A robot's polyurethane ball is driven by a frame that tumbles end over end at 345 rpm. The roller wanted here sits in the middle of that frame and lets the ball roll freely sideways, at up to 1 m/s. Measured from the frame's centre, its running surface must lie on a sphere of 50 mm diameter, which two small barrel rollers continue at the poles. It turns on two 6901 bearings (12 x 24 x 6), one each side, lying from 1 to 7 mm from the centre; their inner rings stay still on the frame. Hubs of 26 mm diameter reach in to 7.5 mm from the centre, and the frame's flat cheeks stand 19.5 mm away on both sides. It bears up to 1,030 N, runs dry, and meets some grit. Yearly need: 600.

Grit between a dry roller and a polyurethane ball wears a soft surface, so this is 420 stainless, turned, hardened and then ground. The outside is a true 25 mm radius, cut off 19 mm each side of the middle. That leaves 0.5 mm to the cheeks and covers 49 degrees either way before a barrel roller has to take over.

The bearings' outer rings turn with the roller under a load that stands still, so they are the rings that need a press fit. Each seat is bored to 23.99 mm against a shoulder, and the bore between the seats is 21. Outside the seats the mouth opens to 30 mm, which clears the hubs by 2 mm all round. It also thins the roller's rim to 1.25 mm, the price of a long running surface.

The part in CadQuery (millimetres):

```python
"""Main roller."""

import math
import cadquery as cq

ROLLER_R = 25
ROLLER_HALF = 19
ROLLER_MOUTH = 30
B6901 = (12, 24, 6)
LEAD_IN, SEAT_FIT = 0.5, 0.01  # a bearing's tight seat is N7 in a bore, and k5 or j5 on a shaft


def seat_of(bearing):
    """The bore that grips a bearing's outer ring."""
    return bearing[1] - SEAT_FIT


ROLLER_RIM = math.sqrt(ROLLER_R**2 - ROLLER_HALF**2)
ROLLER_SHOULDER, ROLLER_BORE = 1, 21
ROLLER_SEAT_Z = ROLLER_SHOULDER + B6901[2]
ROLLER_HALF_BORE = [
    (ROLLER_MOUTH / 2, ROLLER_HALF),
    (ROLLER_MOUTH / 2, ROLLER_SEAT_Z),
    (B6901[1] / 2 + LEAD_IN, ROLLER_SEAT_Z),
    (seat_of(B6901) / 2, ROLLER_SEAT_Z - LEAD_IN),
    (seat_of(B6901) / 2, ROLLER_SHOULDER),
    (ROLLER_BORE / 2, ROLLER_SHOULDER),
]

roller = (
    cq.Workplane("XZ")
    .moveTo(ROLLER_RIM, -ROLLER_HALF)
    .threePointArc((ROLLER_R, 0), (ROLLER_RIM, ROLLER_HALF))
    .polyline(ROLLER_HALF_BORE + [(r, -z) for r, z in ROLLER_HALF_BORE[::-1]], includeCurrent=True)
    .close()
    .revolve(360, (0, 0), (0, 1))
    .edges("%CIRCLE")
    .filter(lambda e: abs(e.radius() - ROLLER_MOUTH / 2) < 0.01 and abs(e.Center().z) < ROLLER_HALF - 1)
    .fillet(0.5)
)

result = roller
```
